The front bearing of a servo motor has to stay put in its aluminium hub, even when the hub expands at 100 °C and loosens its grip. Your piece holds the bearing's outer ring from behind; 6,000 a year.

Datum is the bearing's rear face. The outer ring is 62 mm across with a 1 mm rounded edge, and its flat face reaches in to 54 mm; inside that are the seal and the turning inner ring, which must not be touched. The face stands 0.2 mm proud of the hub. The hub has three M4 threads, evenly spaced on a 70 mm circle.

Thrust on the shaft pushes the ring against your piece with up to 196 N. The rotor turns 5.5 mm behind the datum, and screw heads need 2.2 mm of that. Coil insulators begin at a radius of 40 mm all round. The space is closed and dry.

The ring needs steady pressure round its edge in very little depth, so I use a flat ring stamped from 2 mm DC01 and zinc plated. With 2.2 mm of screw head it leaves 1.3 mm to the rotor.

The bearing stands 0.2 mm proud, so the screws bend the steel slightly before it can reach the hub. That spring keeps the outer ring clamped when the seat opens with heat, and adds to what holds it against the 196 N thrust.

The bore is 55 mm. It bears on 2.5 mm of the outer ring's flat face, inside the rounded edge, and stays 0.5 mm outside the seal. The outside is 78.6 mm, 0.7 mm short of the coil insulators, and leaves 2 mm of metal outside the 4.5 mm screw holes. Both faces are alike, so it can't be fitted the wrong way round.

CAD program (build123d, mm):

```python
"""Bearing retainer."""

import math
from build123d import *

CLEAR = {3: 3.4, 4: 4.5, 5: 5.5, 6: 6.6}
RETAINER = (55, 78.6, 2)
RETAINER_PCD = 70
RETAINER_SCREW = 4


def polar(r, angle):
    return r * math.cos(math.radians(angle)), r * math.sin(math.radians(angle))


def turned(point, angle):
    """A point, with its corner radius if it has one, turned about the origin."""
    x, y, *radius = point
    return (*polar(math.hypot(x, y), math.degrees(math.atan2(y, x)) + angle), *radius)


def around(point, count):
    return [turned(point, 360 * k / count) for k in range(count)]


RETAINER_SCREWS = around((RETAINER_PCD / 2, 0), 3)

bore, outside, thick = RETAINER
with BuildPart() as retainer:
    with BuildSketch():
        Circle(outside / 2)
        Circle(bore / 2, mode=Mode.SUBTRACT)
        with Locations(*RETAINER_SCREWS):
            Circle(CLEAR[RETAINER_SCREW] / 2, mode=Mode.SUBTRACT)
    extrude(amount=thick)

result = retainer.part
```
